Each side of a survey rover has an LED work lamp that must stand out and up from the body, clear of covers and cameras. This arm carries it.

Measured from the middle of the arm's mounting place, x outward, y across, z up from the mounting surface:
- The mounting surface is 3 mm sheet with two M4 nuts at x 0, y ±12. Screws go in from above.
- The lamp's foot rests at z 62, centred at x 88. It has two M5 threads, 8 mm deep, at y ±12, reached from below.
- The lamp weighs 0.28 kg. It should not shake visibly while the rover drives over rough soil.
- Cameras on both sides may come within 60 mm of the centre line.
- Hands will grab it; no sharp edges.
- 20 pieces a year.

Two level faces at different heights, joined by a slope, make a Z that folds from one strip with two bends. The strip is 44 mm wide, which covers both screw pairs and stays well inside the room between the cameras.

The lamp alone hardly strains the arm. Its 2.7 N acts about 61 mm beyond the weakest section, beside the window, where 24 mm of width is left: 168 N mm / 64 mm³ = 2.6 MPa. A hand strains it far more. I allow a pull of 100 N, down at the lamp's foot: 6100 N mm / 64 mm³ = 95 MPa, where 5052-H32 yields at 160 MPa or more. In 2 mm sheet the same pull would make 381 MPa and leave the arm bent. So hands and shaking decide the gauge. I take 4 mm 5052-H32, which is eight times as stiff as 2 mm, with 5 mm inside bends.

The slope rises at about 50 degrees from x 18 to x 66. That leaves flat metal round the M4 heads below and the M5 heads under the lamp. A 48 x 20 mm window in the slope saves mass. The holes are 4.5 and 5.5 mm. The blank is laser-cut, and the folded arm is tumbled to round its edges.

CAD program (build123d, mm):

```python
"""Lamp arm."""

from build123d import *

HEAVY, THICK, THIN = 4, 3, 2  # the three sheet gauges
BEND_R = {HEAVY: 5, THICK: 4, THIN: 2}
CLEAR = {3: 3.4, 4: 4.5, 5: 5.5, 6: 6.6}  # ISO 273 clearance holes
LAMP_SCREWS = (-12, 12)
ARM_W, ARM_WINDOW, ARM_REACH, ARM_RISE, ARM_SCREWS = 44, (48, 20), 88, 62, (-12, 12)


def outline(points, radius=0):
    """A polygon; a point (x, y, r) has a radius of its own."""
    radii = [p[2] if len(p) > 2 else radius for p in points]
    corners = [p[:2] for p in points]
    if sum(a[0] * b[1] - a[1] * b[0] for a, b in zip(corners, corners[1:] + corners[:1])) < 0:
        corners, radii = corners[::-1], radii[::-1]
    with BuildSketch() as sketch:
        Polygon(*corners, align=None)
        for corner, r in zip(corners, radii):
            if r:
                fillet(sketch.vertices().sort_by_distance(corner)[0], r)
    return sketch.sketch


def folded(line, t, r=None):
    """The section of a folded sheet: line is one face, and the metal lies to its left."""
    r = r or BEND_R[t]
    points = [Vector(p) for p in line]
    ways = [(b - a).normalized() for a, b in zip(points, points[1:])]
    near, far = [], []
    for point, before, after in zip(points, ways[:1] + ways, ways + ways[-1:]):
        middle = (before + after) / (1 + before.dot(after))
        turn = before.cross(after).Z
        radii = (0, 0) if abs(turn) < 1e-6 else (r + t, r) if turn > 0 else (r, r + t)
        near.append((point.X, point.Y, radii[0]))
        far.append((point.X - t * middle.Y, point.Y + t * middle.X, radii[1]))
    return outline(near + far[::-1])


knee, elbow = (18, 0), (ARM_REACH - 22, ARM_RISE - HEAVY)
with BuildPart() as arm:
    extrude(Plane.XZ * folded([(-14, 0), knee, elbow, (ARM_REACH + 14, elbow[1])], HEAVY), ARM_W / 2, both=True)
    slope = Vector(elbow[0] - knee[0], 0, elbow[1]).normalized()
    with BuildSketch(Plane(((knee[0] + elbow[0]) / 2, 0, elbow[1] / 2), slope, slope.cross(Vector(0, 1, 0)))):
        RectangleRounded(*ARM_WINDOW, 5)
    extrude(amount=2 * HEAVY, both=True, mode=Mode.SUBTRACT)
    with Locations(*[(0, y) for y in ARM_SCREWS]):
        Hole(CLEAR[4] / 2)
    with Locations(*[(ARM_REACH, y) for y in LAMP_SCREWS]):
        Hole(CLEAR[5] / 2)

result = arm.part
```
